- Drops into notches on a turning cam and so parks a toy's light ring.
- Datum: the cam's axis; y toward the pawl's pin, z up.
- Pin: steel, 1.5 mm across, at y = 9.2, z = 0 mm, crossing a bay 5.4 mm wide.
- Cam: acetal, radius 5.8 mm, from 3.3 to 5.1 mm off the bay's left wall. Its notches suit a round nose of 0.5 mm radius centred 5.6 mm from the axis.
- Spring: 2.0 mm across, pushes up with 2 N at y = 12.2 mm, in line with the cam.
- The nose should press with 0.8 N.
- Forcing the ring by hand puts up to 27 mN m on the cam, about 5 N at the nose.
- Four clicks per turn at 600 rpm, greased.
- 100,000 pieces a year.

A nose that rides a cam forty times a second must be light and slide well. Moulded nylon does both on acetal.

The nose sits where the line to its pin is square to the line to the cam's axis, 7.3 mm from the pin. It then lifts straight away from the cam, and the cam's push runs along the finger. The spring acts 3 mm beyond the pin, so 2 N there gives 2 × 3 / 7.3 = 0.8 N at the nose. A small pip under the tail centres the spring.

A straight finger would strike the cam's crest, so it steps outward behind the nose. This puts the 5 N about 1.1 mm off centre. On a section 1.6 mm wide and 1.15 mm thick the stress is about 20 MPa, which nylon bears easily.

The hub is 5.1 mm long, nearly the full bay, and keeps the finger from tilting. Its bore leaves 0.15 mm of play.

CAD program (FreeCAD, mm):

```python
"""Pawl. A finger with a round nose that rides the cam, and a tail that the spring pushes up.

The origin is on the pin's axis, at the hub's left end. Here x and y are the brief's y and z, and z runs along the pin to the right; the cam's shaft lies at x = -9.2, y = 0.
"""

import math
import FreeCAD as App
import Part
from FreeCAD import Vector

PAWL_PLAY = 0.15
BAY_LEFT = -8.6
BAY_RIGHT = -3.2
END_PLAY = 0.15
STACK_L = BAY_RIGHT - BAY_LEFT - 2 * END_PLAY
PAWL_PIN = 1.5
PAWL_Y = 9.2
PAWL_SEAT = 5.6
PAWL_NOSE = 0.5
PAWL_TAIL = 4.6
PAWL_T = 1.2
PAWL_W = 1.6
PAWL_HUB = 3.2
STOP_ANGLE = math.degrees(math.acos(PAWL_SEAT / PAWL_Y))  # here the nose lifts straight away from the shaft
SPRING_AT = (BAY_RIGHT - END_PLAY - PAWL_W / 2, PAWL_Y + 3)


def lean(height, angle):
    return height * math.tan(math.radians(angle))


def polar(radius, angle):
    return Vector(radius * math.cos(math.radians(angle)), radius * math.sin(math.radians(angle)), 0)


def round_corner(prism, x, y, radius):
    """Rounds the upright edge at x, y of a prism that stands on z = 0."""
    middle = Vector(x, y, PAWL_W / 2)
    edges = [e for e in prism.Edges if e.CenterOfMass.distanceToPoint(middle) < 1e-4]
    return prism.makeFillet(radius, edges)


def bore(d, start, end, lead=0.2):
    """A hole along z with a lead-in at start."""
    points = [(0, start), (d / 2 + lead, start), (d / 2, start + lead * 1.5), (d / 2, end), (0, end), (0, start)]
    profile = Part.Face(Part.makePolygon([Vector(r, 0, z) for r, z in points]))
    return profile.revolve(Vector(0, 0, 0), Vector(0, 0, 1), 360)


half, length = PAWL_T / 2, math.sqrt(PAWL_Y ** 2 - PAWL_SEAT ** 2)
base = STACK_L - PAWL_W
nose = App.Placement(
    polar(PAWL_SEAT, STOP_ANGLE) + Vector(-PAWL_Y, 0, base),
    App.Rotation(Vector(0, 0, 1), STOP_ANGLE),
)  # its +x points away from the shaft

sides = Part.makePolygon([
    polar(PAWL_NOSE, 90),
    Vector(1.5, PAWL_NOSE + 0.1, 0),
    Vector(1.7, -2, 0),
    Vector(PAWL_T, -length, 0),
    Vector(-half, -length, 0),
    Vector(0.5, -1.35, 0),
    polar(PAWL_NOSE, 230),
])
tip = Part.Arc(polar(PAWL_NOSE, 230), polar(PAWL_NOSE, 160), polar(PAWL_NOSE, 90)).toShape()
finger = Part.Face(Part.Wire(sides.Edges + [tip])).extrude(Vector(0, 0, PAWL_W))
finger = round_corner(finger, 1.5, PAWL_NOSE + 0.1, 0.6)
finger = round_corner(finger, 0.5, -1.35, 0.5)
finger.Placement = nose

tail = Part.Face(Part.makePolygon([
    Vector(0, -half, base),
    Vector(PAWL_TAIL, -half, base),
    Vector(PAWL_TAIL, half, base),
    Vector(0, PAWL_T, base),
    Vector(0, -half, base),
])).extrude(Vector(0, 0, PAWL_W))

hub = Part.makeCylinder(PAWL_HUB / 2, PAWL_W, Vector(0, 0, base))
post = Part.makeCone(PAWL_HUB / 2 - lean(base, 0.6), PAWL_HUB / 2, base)
pip = Part.makeCone(
    0.65, 0.45, 0.7,
    Vector(SPRING_AT[1] - PAWL_Y, -half, STACK_L - PAWL_W / 2),
    Vector(0, -1, 0),
)  # pip for the spring

part = hub.multiFuse([finger, tail, post, pip]).removeSplitter()
result = part.cut(bore(PAWL_PIN + PAWL_PLAY, 0, STACK_L))
Part.show(result)
```
